Design the seat that holds a swivel caster in each leading corner of a serving robot. Take the caster's swivel axis and the top of the chassis floor as datum.

- Caster: plate 50 x 50 mm, four M5 holes on a 38 mm square, screwed on from below. The plate's top face is 29.5 mm above the floor.
- The wheel is 50 mm in diameter and trails by 15 mm. Its axle is 11.5 mm below the datum, and it must swivel all the way round.
- The floor has a round opening of 45 mm radius about the axis.
- The chassis has upturned rims, 16 mm high, on the two outer sides; their inner faces are 39.9 mm from the axis. Both rims stop 27 mm before the axis.
- Toward the robot's middle, a battery table begins 65 mm from the axis.
- Load: 210 N on the wheel, in any swivel position.
- Wet floors, daily mopping.
- 600 a year, for left and right corners.

The wheel needs a full circle, so the seat can only stand on the two sides away from the corner. It is a plate with two folded legs, each with an 18 mm foot on the floor. The legs stand 42 mm from the axis. At the height of the floor the wheel reaches 37 mm, which leaves nearly 5 mm.

Each leg also has a tab that runs out to the chassis rim, so the bracket is welded to floor and rims and closes the corner that the round opening weakens.

If one leg took everything with the wheel swung away from it, 210 N × 57 mm = 12 N m would bend a section 69 mm wide and 3.04 mm thick: 113 MPa, against 235 for S235.

The seat's four holes take pressed-in M5 nuts, so the caster is changed from below. The shape is symmetrical about its diagonal, so the same piece, turned by 90 degrees, fits both corners.

The model, in CadQuery:

```python
"""Caster bracket. A seat on two legs; each leg has a foot on the floor and a tab that butts on the chassis's rim."""

import cadquery as cq

SKIN_T = 1.21
FLOOR_T = 1.52
SEAT_T = 3.04
SEAT_R = 3
COAT_ROOM = 0.4
CLINCH = {3: (4.2, 6.3, 1.5), 4: (5.4, 7.9, 2), 5: (6.4, 8.7, 2), 6: (8.7, 11, 4)}  # hole, body, height
WIDTH = 470
GAP = 35
PAN_W = WIDTH - 2 * (SKIN_T + COAT_ROOM)
FLOOR = GAP + FLOOR_T
CASTER_X = 192
CASTER_H = 66
CASTER_PITCH = 38
SEAT_BACK = 42
SEAT_FRONT = 30
SEAT_FOOT = 18

height, back = CASTER_H - FLOOR, -SEAT_BACK
width, rim = SEAT_BACK + SEAT_FRONT - SEAT_R, PAN_W / 2 - FLOOR_T - CASTER_X


def folded(plane, way):
    """A bent sheet with its foot, leg and seat, and the tab on the leg's edge. SEAT_R is the inside radius."""
    section = cq.Workplane(plane).workplane(offset=-way * SEAT_FRONT)
    outer = SEAT_R + SEAT_T
    sheet = (
        section.moveTo(back - SEAT_T - SEAT_FOOT, 0)
        .lineTo(back - outer, 0)
        .tangentArcPoint((outer, outer))
        .lineTo(back, height - SEAT_R)
        .tangentArcPoint((SEAT_R, SEAT_R))
        .lineTo(SEAT_FRONT, height)
        .lineTo(SEAT_FRONT, height + SEAT_T)
        .lineTo(back + SEAT_R, height + SEAT_T)
        .tangentArcPoint((-outer, -outer))
        .lineTo(back - SEAT_T, outer)
        .tangentArcPoint((-SEAT_R, -SEAT_R))
        .lineTo(back - SEAT_T - SEAT_FOOT, SEAT_T)
        .close()
        .extrude(way * width)
    )
    tab = (
        section.center(back - SEAT_T / 2, height / 2)
        .rect(SEAT_T, height - 2 * (SEAT_T + SEAT_R) - 1)
        .extrude(-way * (rim - SEAT_FRONT))
    )
    return sheet.union(tab)


holes = (
    cq.Workplane("XY")
    .rarray(CASTER_PITCH, CASTER_PITCH, 2, 2)
    .circle(CLINCH[5][0] / 2)
    .extrude(CASTER_H)
)
bracket = folded("XZ", 1).union(folded("YZ", -1)).cut(holes)

result = bracket
```
